An actuator with a 14 mm wide rod eye turns a mower's lifting crank by an 8 mm pin, whose outer end needs a support that moves with the crank. From the crank's pivot, x forward and z up, the pin is at (37.3, 53.2), and a 16 mm steel bar standing on the crank is centred at (86, 62); the bar ends 0.5 mm outboard of the eye, and a fixed side plate begins 5 mm beyond that end, with a window along the pin's path that clears its 3 mm thick head. A chassis rail fills the same gap up to z 20 while the crank turns 7.4 degrees forward and down, or 50 degrees back, from this pose. Of the actuator's 1,500 N, which stays within 6 degrees of level, about 1,135 N reaches this support; it works outdoors, and 1,600 are needed a year.

There are 5 mm between the bar's end and the side plate, so a 4 mm plate is the choice, with 1 mm left for movement. It is laser cut from S235, which welds to the bar.

The plate is a short link from pin to bar. With the crank forward the thrust runs almost along it. With the crank back, some 930 N acts across it; at 35 mm from the pin the plate is 33 mm deep, which gives about 45 MPa. The pin presses its 8.3 mm hole with 1,135 / (8 × 4) = 35 MPa.

The lower edge starts at z 36 to 39. When the crank turns forward, its lowest corner still passes 7.6 mm above the rail. Round the bar the plate keeps at least 4 mm of ledge for a weld.

The model, in OpenSCAD:

```openscad
// Fork plate, drawn flat from the crank's pivot: x forward, y up (the brief's z), its thickness along z.

$fn = 96;
eps = 0.01;

BEAM_T = 4;
PUSH_ARM = 65;
PUSH_ANGLE = 55;

function polar(r, angle) = r * [cos(angle), sin(angle)];

PUSH_PIN = polar(PUSH_ARM, PUSH_ANGLE);

function unit(v) = v / norm(v);

// The points of an arc of radius r that rounds corner p between its neighbours a and b.
function rounded(a, p, b, r) =
    let (
        u = unit(a - p),
        v = unit(b - p),
        half = acos(u * v) / 2,
        centre = p + unit(u + v) * r / sin(half),
        start = p + u * r / tan(half) - centre,
        from = atan2(start.y, start.x),
        turn = sign(cross(v, u)) * (180 - 2 * half),
        steps = ceil(abs(turn) * $fn / 360)
    )
    [for (i = [0 : steps]) centre + polar(r, from + turn * i / steps)];

// A closed outline through corners [x, y] or [x, y, radius].
module outline(corners) {
    n = len(corners);
    xy = [for (c = corners) [c[0], c[1]]];
    polygon([
        for (i = [0 : n - 1])
            each len(corners[i]) > 2
                ? rounded(xy[(i + n - 1) % n], xy[i], xy[(i + 1) % n], corners[i][2])
                : [xy[i]]
    ]);
}

module plate() {
    difference() {
        linear_extrude(BEAM_T)
            outline([
                [24, 36, 3], [86, 39], [87, 43], [101, 47, 3],
                [97, 72, 4], [85, 79, 4], [72, 71, 5], [24, 68, 3]
            ]);
        translate([PUSH_PIN.x, PUSH_PIN.y, -eps])
            cylinder(h = BEAM_T + 2 * eps, r = 8.3 / 2);
    }
}

plate();
```
